A folding drone propeller has two blades, each turning on an upright spindle 30 mm either side of the rotor's axis, and this cap supports the spindles' upper ends. The spindles are 7.96 mm across there, and each leans outward on the cap with 1.5 kN at top speed, while a disc spring under the cap pushes it up with 330 N; a 12 mm washer and screw on each spindle hold it down. In the middle it lies on a 32 mm round boss with four M3 screws on a 24 mm circle, at 45° to the line of the spindles, and the craft sprays pesticide, so it gets wet; 1,800 a year are needed.

The two blades pull in opposite directions, so the cap is a strap in tension and can be flat. I mill it from 2 mm 7075-T6 and, in the same clamping, drill all holes and ream those for the spindles to 8 mm, because their fit and spacing decide how evenly both ends of a spindle share the load. A laser won't do: it leaves fine cracks along the edges of 7075, where fatigue can start, and its holes can lie 0.1 mm out, which a reamer follows, while the spindles' play allows an error of only 0.04 mm in their spacing.

The strap is 24 mm wide with round ends about the spindles. Beside a hole 16 mm remains, so 1.5 kN gives 47 MPa there, and the same force presses on the hole's wall with 94 MPa. Ahead of the hole stand 8 mm of metal against tearing out. All of this is low for 7075, which leaves room for fatigue.

In the middle the outline widens to match the boss's 32 mm, and about 20 mm of width remains beside the screw holes. Radii of 10 mm lead from strap to boss. Anodising keeps the spray off the metal.

The model, in OpenSCAD:

```openscad
// Holder cap.

$fn = 96;

CLEARANCE_M3 = 3.4;  // screw holes, ISO 273 medium
BLADE_PIVOT = 30;
HOLDER_WIDE = 24;
HOLDER_BOSS = 32;
HOLDER_PCD = 24;
HOLDER_CAP_T = 2;
SPINDLE_D = 8;

eps = 0.01;

module ring_of(radius, count = 4, start = 45) {
    for (k = [0 : count - 1])
        rotate(start + 360 * k / count)
            translate([radius, 0])
                children();
}

module blade_pivots() {
    for (x = [-BLADE_PIVOT, BLADE_PIVOT])
        translate([x, 0])
            children();
}

module pierce(d) {
    translate([0, 0, -eps])
        cylinder(d = d, h = HOLDER_CAP_T + 2 * eps);
}

module holder_plan(neck_r = 10) {
    // fillets where the boss meets the slot
    offset(r = -neck_r) offset(delta = neck_r) {
        hull()
            blade_pivots()
                circle(d = HOLDER_WIDE);
        circle(d = HOLDER_BOSS);
    }
}

difference() {
    linear_extrude(HOLDER_CAP_T)
        holder_plan();
    ring_of(HOLDER_PCD / 2)
        pierce(CLEARANCE_M3);
    blade_pivots()
        pierce(SPINDLE_D);
}
```
